Closing the inner end of a wheel drive's round housing is this part's job, and it also holds the drive's electrical socket. From the housing's end face, on the axle: the bore is 100 mm, and four M3 threads lie in its rim on a 106 mm circle at 45 degrees. An encoder stands 0.5 mm proud of that face. Outside, everything sits in a 112 mm hole, and the robot's hull wall is 6.5 mm from the face; a foam seal at least 3 mm thick has to fit between. The socket's body, 15.9 wide and 49.9 high with round ends, passes through 20 mm above the axle, with M3 screws 13 mm to each side of its centre. Water and dust must stay out (IP54), and the lid is opened for repairs. Yearly need: 800.

Only 6.5 mm lies between housing and hull, so thickness is shared out carefully. The lid stands 3 mm proud, which leaves 3.5 for the foam. Its floor is 2 mm thick and recessed by 1 mm inside, so it clears the encoder by 0.5.

It is turned from 6061, because the seal needs a round, true spigot; the window and holes are milled and drilled afterwards. The spigot is 99.9 mm across and 6 long. Its O-ring groove has a 97.6 mm floor, so a 1.5 mm cord is squeezed into 1.2 mm, by a fifth. This seal works on the bore and doesn't depend on how hard four small screws pull.

A 2 mm floor gives an M3 thread only four turns. The socket's screws therefore get 4.2 mm holes for press-in steel nuts. The outside diameter of 111.6 mm passes the 112 mm hole freely.

CAD program (build123d, mm):

```python
"""Drive lid."""

import math
from build123d import *

DOWN = (Align.CENTER, Align.CENTER, Align.MAX)
SIDES = (-1, 1)


def cos(degrees):
    return math.cos(math.radians(degrees))


def sin(degrees):
    return math.sin(math.radians(degrees))


def bolt_circle(count, across, start=0):
    return [(across / 2 * cos(start + k * 360 / count), across / 2 * sin(start + k * 360 / count)) for k in range(count)]


def pair(dx, about=(0, 0)):
    return [(about[0] + i * dx / 2, about[1]) for i in SIDES]


CLEAR = {3: 3.4, 4: 4.5, 5: 5.5, 6: 6.6, 8: 9}
CLINCH_HOLE = {3: 4.2, 4: 5.4}
FIT = 0.05  # play of a pilot, taken off the shaft
LID_SCREWS = bolt_circle(4, 106, 45)
PILOT_D = 112
TAIL_BORE = 100
LID_T, LID_FLOOR, LID_SPIGOT, LID_BORE = 3, 2, 6, 95
LID_GROOVE = (97.6, 2, 2)
DRIVE_LID = ([(PILOT_D - 0.4, -LID_T, 0.3), (PILOT_D - 0.4, 0), (TAIL_BORE - 2 * FIT, 0), (TAIL_BORE - 2 * FIT, LID_SPIGOT, 0.5)],
             [(0, -LID_T), (0, LID_FLOOR - LID_T), (LID_BORE, LID_FLOOR - LID_T), (LID_BORE, LID_SPIGOT, 0.3)])
COUPLING_AT = (0, 20)  # from the axle
LID_WINDOW = (16, 50)
COUPLING_SCREWS = pair(26)


def broken(profile):
    """The outside and inside of a turned profile as (radius, z), with its chamfers put in."""
    outside, inside = profile
    loop = [Vector(p[0] / 2, p[1]) for p in (*outside, *inside[::-1])]
    sizes = [p[2] if len(p) > 2 else 0 for p in (*outside, *inside[::-1])]
    cut = [[p + (q - p).normalized() * c for q in (loop[k - 1], loop[(k + 1) % len(loop)])] if c else [p] for k, (p, c) in enumerate(zip(loop, sizes))]
    flat = lambda part: [(p.X, p.Y) for corner in part for p in corner]
    return flat(cut[:len(outside)]), flat(cut[len(outside):])[::-1]


def section(profile):
    outside, inside = broken(profile)
    with BuildSketch(Plane.XZ) as half:
        Polygon(*outside, *inside[::-1], align=None)
    return half.sketch


def bore(d, depth):
    Cylinder(d / 2, depth, align=DOWN, mode=Mode.SUBTRACT)


with BuildPart() as lid:
    revolve(section(DRIVE_LID), Axis.Z)
    with BuildSketch(Plane.XZ):
        with Locations((LID_GROOVE[0] / 2, LID_GROOVE[1])):
            Rectangle(3, LID_GROOVE[2], align=Align.MIN)
    revolve(axis=Axis.Z, mode=Mode.SUBTRACT)
    with Locations(LID_SCREWS):
        bore(CLEAR[3], LID_T)
    with BuildSketch():
        with Locations(COUPLING_AT):
            SlotOverall(*LID_WINDOW[::-1], rotation=90)
            with Locations(COUPLING_SCREWS):
                Circle(CLINCH_HOLE[3] / 2)
    extrude(amount=-LID_T, mode=Mode.SUBTRACT)

result = lid.part
```
